Heat from a 5 W network chip has to cross from its flat lid, 21 mm square, to the flat base of an aluminium heat sink. The lid's top is 2.3 mm above the circuit board and the sink's base 2.8 mm above it, with springs pressing the two together with 16 N; the part should add no more than 5 K, in a server with air at up to 55 °C, and must come away with the sink. Each card needs one, which makes 200,000 a year.

The gap is 0.5 mm, too thick a layer for grease to stay put, so the filler must be a soft solid. I choose a sheet of ceramic-filled silicone, 0.5 mm thick, with a conductivity of 3 W/m K.

A 20 mm square stays 0.5 mm inside the lid's edge all round, so a small error in placing it loses no contact. The temperature drop is 5 x 0.0005 / (3 x 0.0004) = 2.1 K. The springs press it with 16 / 400 = 0.04 MPa.

Its own tack holds it to the sink, and the sheet must be of the kind with tack on that face only: with both faces tacky, it could stay on the chip's lid when the sink comes off. It is cut from the roll with a steel-rule die, which suits a plain outline, and 1 mm corner radii keep the corners from lifting when the liner is peeled.

The model, in OpenSCAD:

```openscad
// Thermal pad.

$fn = 96;

PAD_W = 20;
PAD_T = 0.5;
PAD_R = 1;

linear_extrude(PAD_T)
    offset(r = PAD_R)
        square(PAD_W - 2 * PAD_R, center = true);
```
